A camcorder must stay dry at 50 m depth, 0.5 MPa, inside a round housing through which the crew can see its lamp and any leak. Measured from the housing's rear end, a lid's spigot enters with two O-rings of 3 mm cord, 92.5 mm across on the spigot and centred 5.5 and 11.5 mm in, each to be squeezed by about a sixth; at the front an acrylic collar with a 97.5 mm socket, 6 mm deep, has its seat at 200 mm. The camera's tray needs a clear radius of 43 mm, the housing lies in a cove of 49.5 mm radius, and a metal lip outside 94.5 mm presses on the rear end with 3.3 kN. Twenty a year are needed.

Sight from outside and a cemented acrylic collar both point to clear cast acrylic tube. The cove sets 99 mm outside. A 5 mm wall leaves a bore of 89 mm, 1.5 mm clear of the tray.

For this length the short-tube formula gives buckling at about 2.6 MPa, five times the load. With a 3 mm wall it falls to about 0.7 MPa, too little for cast tube, which is never quite round or even.

Cast tube is also too rough to seal or fit, so both ends are turned. The front is skimmed to 97.4 mm over 6.5 mm, which leaves 0.1 mm for cement. The rear is bored to 91.5 mm over 17.5 mm, which squeezes the O-rings by 17 percent. A 20 degree lead-in, 3 mm long, opens to 93.7 mm, wider than the rings, and ends before the first one. The lip presses on the end with 5 MPa.

CAD program (CadQuery, mm):

```python
"""Camera tube."""

from math import radians, tan
import cadquery as cq

TUBE_D = 99
TUBE_L = 200
TUBE_WALL = 5  # leaves stock to true the cast tube's ends; working depth 50 m, collapse beyond 150
TUBE_LEAD, TUBE_LEAD_ANGLE = 3, 20  # the mouth is 1.2 wider than the O-rings
TUBE_BORE = TUBE_D - 2 * TUBE_WALL
TUBE_SEAT, SEAL_BORE, SEAL_BORE_L = 97.4, 91.5, 17.5  # the cast tube is turned true for the front collar and the O-rings
SOCKET_L = 6

FRONT_SEAT_L = SOCKET_L + 0.5
MOUTH_R = SEAL_BORE / 2 + TUBE_LEAD * tan(radians(TUBE_LEAD_ANGLE))

# half section, x = radius and y = height along the tube
result = (
    cq.Workplane("XZ")
    .moveTo(MOUTH_R, 0)
    .lineTo(TUBE_D / 2, 0)
    .lineTo(TUBE_D / 2, TUBE_L - FRONT_SEAT_L)
    .lineTo(TUBE_SEAT / 2, TUBE_L - FRONT_SEAT_L)
    .lineTo(TUBE_SEAT / 2, TUBE_L)
    .lineTo(TUBE_BORE / 2, TUBE_L)
    .lineTo(TUBE_BORE / 2, SEAL_BORE_L)
    .lineTo(SEAL_BORE / 2, SEAL_BORE_L)
    .lineTo(SEAL_BORE / 2, TUBE_LEAD)  # lead-in for the O-rings
    .close()
    .revolve(360, (0, 0, 0), (0, 1, 0))
)
```
